A child must not open this toy's battery box without a tool, and no small part may come loose when an adult does. Design its lid, 30,000 a year. Datum is the middle of the lid's outer face, z into the box. The tray is 69 x 48 mm, with its rim at z 1.4. The 1.24 mm end wall at x -34.5 has windows 5.6 mm wide at y ±18, z 2.9 to 4.4. An M2 brass insert starts at z 6.8 at (28.5, 0), in a boss that ends at z 3.2 and has a 4.5 mm bore from there to the insert. Three 14.3 mm cells lie along x, axes at z 9.7, y 0 and ±14.9; contact plates at x -33 and 22 end at z 4.4. A slide switch, pushed by finger from the far side, has its back at z 10.7 at (28.4, -17.3), with a row of solder tags along y in its middle that reach to z 8.2. Outside, the box slides along y on two rails 60.3 mm apart.

Two hooks and one screw close it: the hooks need no tool of their own, and the screw demands one. The hooks are 5 mm wide and reach 1.15 mm into the end wall's windows, so they don't stick out. The lid is tilted in and swung shut.

At the other end a boss leaves 1.4 mm under the sunk screw head. Its back face meets the tray's boss at z 3.2, and the bore there leaves room for a clip on the screw, which keeps it captive.

The plate is 1.4 mm moulded ABS, and its inner face holds the contents. Low ribs end 0.05 mm below the cells. Others stop 0.1 mm below the contact plates and keep them in their slots. A 9.2 mm upright backs the switch against the finger.

Underneath, four runners, 3 mm high, guide the box between the rails with 0.4 mm play a side.

The part in CadQuery (millimetres):

```python
"""Battery lid."""

import cadquery as cq

GRID = 10.0
GAP = 0.05  # a small play; the rails' faces stand this far inside a 10 mm grid
THIN = GRID / 2 - GAP
SHELL = 1.4  # wall of the cases
DRAFT = 0.6
BASE_HALF = 40.0
BOX_LONG = 69.0
BOX_WIDE = 48.0
BOX_HIGH = 18.5
RUNNER, RUNNER_HIGH, RUNNER_PLAY, RUNNERS = 1.2, 3.0, 0.3, [(-13.0, -4.0), (8.0, 22.0)]  # under the lid, between the rails, whose draft adds 0.1 to the play
CELL_D = 14.3
CELL_LONG = 50.3
CELL_Z = 9.7
CONTACT = 0.4
CONTACT_HIGH = 12.6
CONTACT_Z = 10.7
HOOK_Z, HOOK_BARB, HOOK_WIDE, HOOKS = 2.9, 1.3, 5.0, (-18.0, 18.0)  # the lid's two hooks stand near the corners, where the cell springs hardly bow the wall
HOOK_RIB_FROM = 6.0
SPRING_FITTED = 4.4
BAY_START = SHELL - BOX_LONG / 2
BAY_END = BAY_START + 2 * CONTACT + SPRING_FITTED + CELL_LONG
LID_SCREW, LID_BOSS, LID_SEAT, LID_POST = (28.5, 0.0), 6.4, 1.8, 3.2
LID_THREAD = 2.0
SWITCH_AT = (28.4, -17.3)
SWITCH_SIZE = (5.1, 10.2, 6.4)


def span(middle, size):
    return middle - size / 2, middle + size / 2


def bar(x, y, z):
    """A box between two limits on each axis; a single number reaches that far to both sides."""
    limits = [sorted(v) if isinstance(v, tuple) else (-v, v) for v in (x, y, z)]
    corner = tuple(a for a, b in limits)
    return cq.Workplane("XY", origin=corner).box(*(b - a for a, b in limits), centered=False)


wall, runner = BOX_WIDE / 2 - SHELL, BASE_HALF - GAP - 2 * THIN - RUNNER_PLAY - RUNNER / 2
lid = cq.Workplane("XY").rect(BOX_LONG, BOX_WIDE).extrude(SHELL).edges("|Z").fillet(1.5)
for s in (-1, 1):
    lid = lid.union(bar((BAY_START + 3, BAY_END - 3), (s * (wall + GAP), s * (wall + GAP - 1.2)), (SHELL, SHELL + 1.5)))
    for start, end in RUNNERS:  # these keep the box on the rails; it slides in from the front
        profile = cq.Sketch().rect(RUNNER, end - start).vertices().fillet(0.5)
        lid = lid.union(
            cq.Workplane("XY", origin=(s * runner, (start + end) / 2, 0))
            .placeSketch(profile)
            .extrude(-RUNNER_HIGH, taper=1)
        )
for x in (-15, 5):  # ribs that keep the cells up
    lid = lid.union(bar(span(x, 1.2), wall - 1, (SHELL, CELL_Z - CELL_D / 2 - GAP)))
top, root, tip = CONTACT_Z - CONTACT_HIGH / 2 - 0.1, BAY_START, BAY_START - HOOK_BARB
lid = lid.union(bar((BAY_END - 1.2, BAY_END), 17, (SHELL, top)))  # this rib and the two behind the hooks keep the contacts in their slots
for s, hook in zip((-1, 1), HOOKS):  # the middle cell's end passes between them as the lid is hooked in
    lid = lid.union(bar((root, root + 1.2), (s * HOOK_RIB_FROM, hook + s * HOOK_WIDE / 2), (SHELL, top)))
    lid = lid.union(
        cq.Workplane("XZ", origin=(0, hook, 0))
        .polyline([(root, HOOK_Z + 0.15), (root, top), (tip, HOOK_Z + 0.75), (tip, HOOK_Z + 0.15)])
        .close()
        .extrude(HOOK_WIDE / 2, both=True)
    )
lid = lid.union(
    cq.Workplane("XY", origin=(SWITCH_AT[0] + 2, SWITCH_AT[1], SHELL))
    .rect(1.4, 7)
    .extrude(BOX_HIGH - 2 * SHELL - SWITCH_SIZE[2] - 0.1, taper=DRAFT)
)  # takes a finger's push on the switch
screw = cq.Workplane("XY", origin=(*LID_SCREW, 0))
lid = (
    lid.union(screw.workplane(offset=SHELL).circle(LID_BOSS / 2).extrude(LID_POST - SHELL))
    .cut(screw.circle((LID_THREAD + 0.2) / 2).extrude(LID_POST))
    .cut(screw.circle(4.3 / 2).extrude(LID_SEAT))
)

result = lid
```
